Between two 0.15 mm carbon skins, this body gives the elevator of a light high-flying aeroplane its shape; the finished surface is a symmetric wedge, 15.8 mm thick at the hinge line and 1.3 mm at its blunt edge 78 mm behind. With the hinge line and the tailplane's middle as datum, six 3 mm hinge shanks at ±105, ±410 and ±710 mm reach 17 mm back, a control horn with a 20 × 30 mm foot sits on the lower skin 240 mm to the right, fixed ribs stand at ±780 mm, and a fixed spar begins 2 mm ahead. It swings 20° each way against 0.4 N m, climbs to 6 km, must be very light, and two are needed a year.

The skins carry bending and twist, so the body only has to keep them apart and hold hinges and horn. Rigid foam does that at the least mass. It is ripped from a slab to the wedge, then routed and drilled.

The core is 1,556 mm long, which leaves 2 mm at each end. Its bevelled nose starts 2 mm behind the hinge line and keeps about 2.5 mm from the fixed spar at 20°.

Twenty-nine windows of 42 × 41 mm lighten it, with 8 mm posts between them. The window over the horn is left out, so 58 mm of solid foam backs the horn's foot. A 22 mm band along the nose holds the hinge shanks in 3.1 mm holes.

Under the skins the windows would be sealed. At 6 km the outside pressure is about 54 kPa lower, which would push on each window's skin with some 90 N. A groove 3 mm wide and 1.5 mm deep joins all the windows and opens at both ends.

The part in FreeCAD (millimetres):

```python
"""Elevator."""

import math
import FreeCAD as App
import Part
from FreeCAD import Vector

GLUE = 0.1  # bond line between faces, and round what is set in a drilled hole
TAIL_HALF = [(100, 0, 0), (44, 5.2, 250), (20, 5.2, 180), (6, 3.6, 25), (0, 1.3, 1.6)]  # symmetric, 10% thick
EDGE_CUT = 7
PLY_RIB = 3
TAIL_RIBS = [182, 332, 482, 632]
ELEVATOR_CHORD = 85
ELEVATOR_LENGTH = 1556
ELEVATOR_HINGES = (-710, -410, -105, 105, 410, 710)
HINGE_GAP = 2
HINGE_D = 3
HINGE_LEG = 17
FLAP_SKIN = 0.15
CORE_PITCH, CORE_POST, CORE_BANDS, CORE_CORNER, CORE_VENT = 50, 8, (22, 12), 8.5, (3, 1.5)  # windows in the core, what stays at its nose and tail, and the groove that vents them
WELL_REACH = 56

(u0, v0, _), (u1, v1, _) = TAIL_HALF[:2]
SLOPE = (v1 - v0) / (u0 - u1)  # how the top rises, and the bottom falls, ahead of the trailing edge


def drill(d, depth):
    """What a twist drill takes out along -z, to depth at its tip."""
    profile = [(0, 1), (d / 2, 1), (d / 2, 0.3 * d - depth), (0, -depth), (0, 1)]
    face = Part.Face(Part.makePolygon([Vector(r, 0, z) for r, z in profile]))
    return face.revolve(Vector(0, 0, 0), Vector(0, 0, 1), 360)


def flap_section(inset=FLAP_SKIN + GLUE / 2):
    """The core's outline: along the lower face, round the bevelled nose, and back along the upper face."""
    nose, land = ELEVATOR_CHORD - HINGE_GAP, 3.5
    bevel = 0.3 * (ELEVATOR_CHORD * SLOPE - land)
    back, front = EDGE_CUT, nose - bevel
    y_back, y_front = back - ELEVATOR_CHORD, front - ELEVATOR_CHORD
    z_back, z_front = back * SLOPE - inset, front * SLOPE - inset
    return [
        Vector(0, y_back, -z_back),
        Vector(0, y_front, -z_front),
        Vector(0, -HINGE_GAP, -land),
        Vector(0, -HINGE_GAP, land),
        Vector(0, y_front, z_front),
        Vector(0, y_back, z_back),
    ]


# Turns the control surface about its hinge until its lower face is level
core_lay = App.Placement(Vector(0, 0, 0), App.Rotation(Vector(1, 0, 0), math.degrees(math.atan(SLOPE))))
core_section = [core_lay.multVec(p) for p in flap_section()]

ELEVATOR_HORN_X = TAIL_RIBS[0] + PLY_RIB / 2 + GLUE + WELL_REACH

# The windows' middles, with none over the horn; their size; and the height of the venting groove's floor
nose, tail = CORE_BANDS
low_back, low_front = core_section[:2]
high_front, high_back = core_section[4:]
count = int(ELEVATOR_LENGTH / CORE_PITCH - 0.3)
row = [(k - (count - 1) / 2) * CORE_PITCH for k in range(count)]
middles = [x for x in row if abs(x - ELEVATOR_HORN_X) > CORE_PITCH / 2 + 6]
middle_y = (low_back.y + low_front.y + tail - nose) / 2
size = (CORE_PITCH - CORE_POST, low_front.y - low_back.y - nose - tail)
rise = (high_front.z - high_back.z) / (high_front.y - high_back.y)
over = high_back.z + rise * (middle_y - high_back.y)
floor = round(over - low_back.z - CORE_VENT[1], 1)

outline = Part.makePolygon(core_section + core_section[:1])
outline.translate(Vector(-ELEVATOR_LENGTH / 2, 0, 0))
core = Part.Face(outline).extrude(Vector(ELEVATOR_LENGTH, 0, 0))

window = Part.makeBox(
    size[0], size[1], 2 * ELEVATOR_CHORD,
    Vector(-size[0] / 2, middle_y - size[1] / 2, -ELEVATOR_CHORD),
)
window = window.makeFillet(CORE_CORNER, [e for e in window.Edges if e.BoundBox.ZLength > ELEVATOR_CHORD])
core = core.cut([window.translated(Vector(x, 0, 0)) for x in middles])

vent = Part.makeBox(
    2 * ELEVATOR_LENGTH, CORE_VENT[0], ELEVATOR_CHORD,
    Vector(-ELEVATOR_LENGTH, middle_y - CORE_VENT[0] / 2, low_back.z + floor),
)
core = core.cut(vent)

along_y = App.Rotation(Vector(1, 0, 0), -90)
hole = drill(HINGE_D + GLUE, HINGE_LEG)
core = core.cut([
    hole.transformed((core_lay * App.Placement(Vector(x, -HINGE_GAP, 0), along_y)).toMatrix())
    for x in ELEVATOR_HINGES
])

result = core
Part.show(result)
```
